Each front motor of our quadcopter sits on an arm that the pilot can replace. Datum: motor axis on the arm, with x pointing outward from the body, mm.

- Motor: four M2 screws from below on a 9 mm circle, at 45° to x. Its shaft end and a 4 mm retaining clip hang 1.6 mm below the mounting face and spin.
- Body: the root is clamped between two flat plates by M2 screws at (−61.6, 0) and (−71.2, 3.4). The plates' spacing will follow your thickness.
- Three 1.3 mm motor leads lie side by side along the top.
- A soft shoe will cover the tip, out to about x = 19.

In a hard landing 31 N pushes up on the shoe's end, and the arm must not stay bent. Motor thrust is 3.7 N. The propeller blows down on the arm. Left and right are both needed, 3,000 arms a year in all, and we'd like to stock one kind.

The landing sizes this arm. The shoe's end lies about 81 mm from the outer clamp screw, so the moment there is 31 × 81 = 2,510 N·mm. An arm 7 mm wide and 3 mm thick keeps 4.8 mm beside the 2.2 mm hole, which gives 2,510 / 7.2 = about 350 MPa. 6061-T6 would bend at about 275; 7075-T6 holds to about 480. Thrust alone is a tenth of that load.

The arm is milled from flat sheet with no top or bottom features. Turned over, it becomes the arm for the other side, and one stock item serves both.

Toward the motor it narrows to 6 mm, which still carries the 3.9 mm row of leads and blocks less of the propeller's air. A 5 mm eye clears the spinning clip by 0.5 mm all round, and the 3 mm thickness hides the shaft's end. The root widens to one side to reach the offset second screw. The tip runs out to a hooked point with a small window that saves mass.

The model, in build123d:

```python
"""Front arm."""

from math import atan2, cos, degrees, hypot, radians, sin
from build123d import *

M2_CLEAR = 2.2
ARM_T = 3
FRONT_MOTOR = (81, -53)
FRONT_BOLT = (20, -44.5)
FRONT_POST = (10, -46.5)
ARM_W, ARM_NECK_W, ARM_EYE_D = 7, 6, 5
ARM_TIP = [(-24, ARM_NECK_W / 2, 20), (-10, ARM_NECK_W / 2, 8), (-4.5, 6.3, 4), (5.5, 7.2, 3.5), (10, 4.7, 6), (18, 3.2, 0.8), (12.2, -3, 8),
           (6, -6.5, 4), (-4.5, -6.3, 4), (-10, -ARM_NECK_W / 2, 8), (-24, -ARM_NECK_W / 2, 20)]
ARM_WINDOW = [(7.3, -3.2, 0.8), (14.4, 1.7, 0.8), (7.3, 3.2, 0.8)]
FRONT_ROOT = [(-34, -ARM_W / 2, 20), (-65, -ARM_W / 2, 5), (-70, -0.5, 5), (-74.6, -0.2, 2.5), (-74.6, 6.8, 3), (-68.5, 6.8, 2.5), (-65, ARM_W / 2, 3), (-34, ARM_W / 2, 20)]
MOTOR_PCD = 9


def polar(radius, angle):
    return radius * cos(radians(angle)), radius * sin(radians(angle))


def outline(corners, plane=Plane.XY):
    """A sketch through corners (x, y, radius)."""
    with BuildSketch() as sketch:
        with BuildLine():
            FilletPolyline(*[c[:2] for c in corners], radius=[c[2] for c in corners], close=True)
        make_face()
    return plane * sketch.sketch


def heading(bolt, motor):
    return degrees(atan2(motor[1] - bolt[1], motor[0] - bolt[0]))


def on_arm(point, bolt, motor, hook):
    """A point of the frame in the coordinates of a left arm."""
    along, across = polar(hypot(point[0] - motor[0], point[1] - motor[1]), heading(motor, point) - heading(bolt, motor))
    return along, hook * across


MOTOR_HOLES = [polar(MOTOR_PCD / 2, 45 + 90 * k) for k in range(4)]  # the first also holds the shoe
FRONT_ARM_HOLES = [on_arm(p, FRONT_BOLT, FRONT_MOTOR, -1) for p in (FRONT_BOLT, FRONT_POST)]
root = FRONT_ROOT
holes = FRONT_ARM_HOLES

with BuildPart() as part:
    extrude(outline(ARM_TIP + root), ARM_T, dir=(0, 0, 1))
    extrude(outline(ARM_WINDOW), ARM_T, dir=(0, 0, 1), mode=Mode.SUBTRACT)
    with BuildSketch():
        Circle(ARM_EYE_D / 2)
        with Locations(MOTOR_HOLES + holes):
            Circle(M2_CLEAR / 2)
    extrude(amount=ARM_T, mode=Mode.SUBTRACT)

result = part.part
```
